In a rover's camera mount, this part joins a servo's horn to the yoke above and centres a thrust bearing between them; 2,000 a year. Take the horn's top face as zero. The horn has four M3 threads on a 14 mm circle, and its centre screw's head stands up, 5.5 mm across and 3 mm high. The bearing's turning washer has a 25 mm bore and lies from 8.1 to 11.3 mm; its fixed washer has a 26 mm bore and lies from 0.3 to 3.5. The yoke's flat underside is at 11.3 mm, with a 7 mm centre hole and clearance holes on the same 14 mm circle. A fixed plate lies 0.5 mm below zero, and a wave spring on it, 0.8 mm high as fitted, presses the bearing up against the yoke with 23 N. The servo can stall at 2.94 N m.

Everything that matters here is round and on one axis, so I turn it from 6061 bar and then drill it.

A recess 5.6 mm across and 4 mm deep slips over the horn's screw head, and a 6.8 mm spigot enters the yoke. Together they centre the yoke on the servo. The body is 11.3 mm high, so horn, holder and yoke clamp solid.

The seat for the turning washer is 24.97 mm, a sliding fit that retaining compound fills; pressing would load the servo. Below it the neck drops to 24.4 mm, which keeps 0.8 mm from the fixed washer, and a short cone leads the bearing on.

Four 3.4 mm holes let long M3 screws run from the yoke into the horn. At stall each carries 2.94 / (4 x 0.007) = 105 N, little for M3. Four 5 mm holes lie between them.

CAD program (build123d, mm):

```python
"""Bearing holder."""

from math import radians, sqrt, tan
from build123d import *

SHEET = 2
M3_CLEAR = 3.4
DECK_Z = 132.4
SERVO_THICK = 30
HORN_CIRCLE = 14
HORN_Z = 2.5
PAN_TOP_Z = DECK_Z + SHEET + SERVO_THICK
THRUST_BORE = 25
THRUST_HIGH = 11
WAVE_FITTED = 0.8
YOKE_Z = PAN_TOP_Z + SHEET + WAVE_FITTED + THRUST_HIGH
HOLDER_HIGH, HOLDER_NECK, HOLDER_LEAD = YOKE_Z - PAN_TOP_Z - HORN_Z, 24.4, (7, 8)
HOLDER_SEAT = THRUST_BORE - 0.03  # slides into the shaft washer, with retaining compound that sets once the yoke is on
HEAD_PILOT, HOLDER_BORE = 5.6, 4  # the head of the horn's centre screw centres the holder
SPIGOT_D = 6.8
SPIGOT_HIGH = 1.8


def outline(points, corner=0):
    """A closed outline as a face, its corners rounded only if a radius is given."""
    twice_area = sum(a * d - b * c for (a, b), (c, d) in zip(points, [*points[1:], points[0]]))
    face = Face(Wire.make_polygon(points if twice_area > 0 else points[::-1]))
    return face.fillet_2d(corner, face.vertices()) if corner else face


def turned(points):
    """A section of (radius, z), ready to revolve about Z."""
    return Plane.XZ * outline(points)


def square(a, b):
    return [(x, y) for x in (-a / 2, a / 2) for y in (-b / 2, b / 2)]


HORN_HOLES = square(HORN_CIRCLE / sqrt(2), HORN_CIRCLE / sqrt(2))
HOLDER_HOLES = [(M3_CLEAR, HORN_HOLES), (5, [(8, 0), (0, 8), (-8, 0), (0, -8)])]

neck, seat, pilot, spigot, top = HOLDER_NECK / 2, HOLDER_SEAT / 2, HEAD_PILOT / 2, SPIGOT_D / 2, HOLDER_HIGH + SPIGOT_HIGH
with BuildPart() as holder:
    revolve(turned([(0, HOLDER_BORE + pilot * tan(radians(20))), (pilot, HOLDER_BORE), (pilot, 0.4), (pilot + 0.4, 0), (neck, 0), (neck, HOLDER_LEAD[0]), (seat, HOLDER_LEAD[1]),
                    (seat, HOLDER_HIGH), (spigot, HOLDER_HIGH), (spigot, top - 0.4), (spigot - 0.4, top), (0, top)]), Axis.Z)
    for d, places in HOLDER_HOLES:
        with Locations(places):
            Hole(d / 2)

result = holder.part
```
